- Swinging loop at the rear of a pocket knife, for a 6 mm carrying cord.
- Turns on a 1.9 mm rivet through the handle, which is 13.7 mm thick there.
- The handle's farthest corner is 17.1 mm from the rivet's axis. The loop has to swing past it.
- A 24.5 mm disc, 12 mm thick, sometimes lies folded behind the handle; its far side is 30.7 mm from the rivet. Passing it is welcome but not required.
- Straight pull: 100 N.
- The knife has to fit a pocket: 25 mm thick at most, of which this loop's side may take 11 mm from the handle's middle.
- Salt water, sand. 1,000 a year, without special dies.

A cord loop is cheapest as bent wire, and 316 stainless stands the salt. The 2.2 mm wire is flattened and pierced at the ends, then bent to a U with a bow of 8.15 mm mean radius.

A 100 N pull puts 50 N on each leg. In the bow that gives 50 × 8.15 / 1.05 = 390 MPa, which cold-drawn wire holds.

The eyes are 0.88 mm thick and 4.3 mm wide, about as far as the wire spreads when flattened, with 2 mm holes. They stand 14.1 mm apart, which leaves 0.4 mm over the handle for scatter in bending.

The legs are straight for 17.85 mm, so the loop passes the handle's 17.1 mm corner. The bow's middle is 26 mm from the rivet. That is too short to pass the folded disc, which I accept for a compact loop. Over the wire it is 18.5 mm, or 9.25 mm a side.

The part in FreeCAD (millimetres):

```python
"""Bail."""

import FreeCAD as App
import Part
from FreeCAD import Vector

LAYER = 2.6
LINER = 1
BOLSTER = 3
DIVIDER = 0.5
PIN_D = 2
WIRE = 2.2
BAIL_REACH = 26
FLAT_L = 5
BAIL_PLAY = 0.2  # between each eye and its bolster
FLAT_T, FLAT_W, FLAT_BLEND = 0.4 * WIRE, 1.96 * WIRE, 1.2 * WIRE  # eyes only as wide as the wire spreads
INSIDE = DIVIDER / 2 + LAYER
OUTSIDE = INSIDE + LINER
BAIL_R = OUTSIDE + BOLSTER + BAIL_PLAY + WIRE / 2


inside, flat, bow = BAIL_R - WIRE / 2, FLAT_L - FLAT_W / 2, BAIL_REACH - BAIL_R

sides = Part.makePolygon([
    Vector(0, -FLAT_W / 2, inside),
    Vector(flat, -FLAT_W / 2, inside),
    Vector(flat, FLAT_W / 2, inside),
    Vector(0, FLAT_W / 2, inside),
])
end = Part.Arc(
    Vector(0, FLAT_W / 2, inside),
    Vector(-FLAT_W / 2, 0, inside),
    Vector(0, -FLAT_W / 2, inside),
).toShape()
eye = Part.Face(Part.Wire(sides.Edges + [end])).extrude(Vector(0, 0, FLAT_T))
eye = eye.cut(Part.makeCylinder(PIN_D / 2, FLAT_T + 2, Vector(0, 0, inside - 1)))

# drawn upright, then laid along X
flat_end = Part.makePolygon([
    Vector(-FLAT_W / 2, -FLAT_T / 2, 0),
    Vector(FLAT_W / 2, -FLAT_T / 2, 0),
    Vector(FLAT_W / 2, FLAT_T / 2, 0),
    Vector(-FLAT_W / 2, FLAT_T / 2, 0),
    Vector(-FLAT_W / 2, -FLAT_T / 2, 0),
])
round_end = Part.Wire(
    Part.makeCircle(WIRE / 2, Vector(0, (WIRE - FLAT_T) / 2, FLAT_BLEND), Vector(0, 0, 1))
)
blend = Part.makeLoft([flat_end, round_end], True)
blend.Placement = App.Placement(
    Vector(flat, 0, inside + FLAT_T / 2), App.Rotation(Vector(1, 1, 1), 120)
)

leg = Part.makeCylinder(
    WIRE / 2, bow - flat - FLAT_BLEND, Vector(flat + FLAT_BLEND, 0, BAIL_R), Vector(1, 0, 0)
)
section = Part.Face(Part.Wire(Part.makeCircle(WIRE / 2, Vector(bow, 0, BAIL_R), Vector(1, 0, 0))))
bend = section.revolve(Vector(bow, 0, 0), Vector(0, 1, 0), 90)

half = eye.fuse(blend).fuse(leg).fuse(bend)
result = half.fuse(half.mirror(Vector(0, 0, 0), Vector(0, 0, 1)))
Part.show(result)
```
